One side of a press cylinder carries a moving cable chain, a circuit board and an open slot, and this part keeps dust and fingers out. Measure outward from the barrel's flat face and along from the middle of two rails. The rails' outer faces are 87.6 mm apart, with M3 threads 6 mm out, at ±75 and ±225 mm. A front plate stands at +264 and a mounting plate at -269. Wiring reaches about 61 mm out, and the neighbouring press leaves 87 mm. A signal socket with an M16 neck leaves through one long side, 49.5 mm out and 8 mm above the middle. It comes off for setting switches. The air is dry. 300 a year.

A closed tray has few joints for dust, and folding it needs no tool of its own. I cut it by laser from 1.2 mm DC01 steel, in two halves, and fold the ends of each first, then its long side. The end walls stop 0.5 mm short of the sides, so the corners fold without touching; those seams stay open, and how much dust they let in is to be tested.

It is 526 mm long and fits between the two plates. The sides are 87.6 mm apart inside and bear on the rails. The tray is 73 mm deep and stands 0.5 mm off the barrel, which puts its face at 73.5 mm, past the wiring and inside the limit. In one piece it couldn't come off beside the neighbouring press: to clear the wiring it would have to move out about 61 mm, and it has 13.5 mm. So it is split along its middle, end walls and all, into two halves that draw off sideways. They are separate pieces, one of each to a cylinder: the model below is the half with the socket, and with COVER_HALF at -1 it is the other. The half with the socket is 1.5 mm shallower, and its face laps 15 mm under the other's; the 0.3 mm between them leaves room for the powder coat on both. The cut through each end wall is 1 mm wide, so that the halves don't meet there before their sides bear on the rails. The lap and these cuts are further ways in for dust, and go into the same test as the corners.

Four 4 mm holes a side give the M3 screws some room for folding errors. A 16.4 mm hole takes the socket. It is powder-coated after folding.

The part in CadQuery (millimetres):

```python
"""Side cover, one half at a time. The tray has its outer web on z = 0 and its length along x; the seams stay open by a hair.

z runs in toward the barrel, whose face is at z = 73.5; x = 0 is the middle of the rails, and +x points to the front plate.
COVER_X, COVER_SCREW_X and SOCKET_X count from the barrel's axis, COVER_MID and SOCKET_Z from the cylinder's lower end.
"""

import math
import cadquery as cq

BARREL_W = 75
FACE = BARREL_W / 2
COVER_W, COVER_L, COVER_DEPTH, COVER_T, COVER_MID, COVER_GAP = 90, 526, 73, 1.2, 322, 0.5
COVER_SCREWS, COVER_SCREW_X, COVER_HOLE, COVER_SEAM = (-225, -75, 75, 225), 43.5, 4, 0.5
COVER_LAP, COVER_STEP = 15, 1.5  # one half's face runs under the other's, 0.3 mm clear of it
COVER_HALF = 1  # 1 builds the half with the socket, -1 the other
SOCKET_X, SOCKET_Z, SOCKET_HOLE = 87, 330, 16.4  # M12 panel socket with an M16 neck
COVER_X = FACE + COVER_GAP + COVER_DEPTH
UP = (True, True, False)


def bent_angle(plane, corner, first, second, t):
    """Section of a right-angle bend of inside radius t: its outer corner, and the signed lengths of its legs."""
    (u, v), du, dv = corner, math.copysign(t, first), math.copysign(t, second)
    return (
        plane.moveTo(u + 2 * du, v)
        .lineTo(u + first, v)
        .lineTo(u + first, v + dv)
        .lineTo(u + 2 * du, v + dv)
        .tangentArcPoint((u + du, v + 2 * dv), relative=False)
        .lineTo(u + du, v + second)
        .lineTo(u, v + second)
        .lineTo(u, v + 2 * dv)
        .tangentArcPoint((u + 2 * du, v), relative=False)
        .close()
    )


t, half_l, half_w = COVER_T, COVER_L / 2, COVER_W / 2
# Each half draws off along y, to its own side; the one with the socket is a step shallower
side, top = COVER_HALF, COVER_STEP if COVER_HALF > 0 else 0
web, middle = half_w - 2 * t - COVER_SEAM, side * (half_w - 2 * t + COVER_SEAM) / 2
wall = COVER_DEPTH - top - 2 * t

cover = (
    cq.Workplane("XY", origin=(0, middle, top))
    .box(COVER_L - 4 * t, web, t, centered=UP)
    .union(
        bent_angle(cq.Workplane("YZ"), (side * half_w, top), -side * 3 * t, 3 * t, t)
        .extrude(half_l - 2 * t, both=True)
    )
    .union(
        cq.Workplane("XY", origin=(0, side * (half_w - t / 2), top + 2 * t))
        .box(COVER_L, t, wall, centered=UP)
    )
)
for end in (-1, 1):
    cover = cover.union(
        bent_angle(cq.Workplane("XZ", origin=(0, middle, 0)), (end * half_l, top), -end * 3 * t, 3 * t, t)
        .extrude(web / 2, both=True)
    ).union(
        cq.Workplane("XY", origin=(end * (half_l - t / 2), side * (half_w - t) / 2, top + 2 * t))
        .box(t, half_w - t - 2 * COVER_SEAM, wall, centered=UP)
    )
if side > 0:
    # The shallower half's face runs on under the other's, short of the folds at the ends
    cover = cover.union(
        cq.Workplane("XY", origin=(0, -COVER_LAP / 2, top))
        .box(COVER_L - 6 * t, COVER_LAP + 2 * COVER_SEAM, t, centered=UP)
    )
cover = cover.cut(
    cq.Workplane("XZ")
    .pushPoints([(x, COVER_X - COVER_SCREW_X) for x in COVER_SCREWS])
    .circle(COVER_HOLE / 2)
    .extrude(half_w, both=True)
).cut(
    cq.Workplane("XZ")
    .center(SOCKET_Z - COVER_MID, COVER_X - SOCKET_X)
    .circle(SOCKET_HOLE / 2)
    .extrude(-half_w)
)

result = cover
```
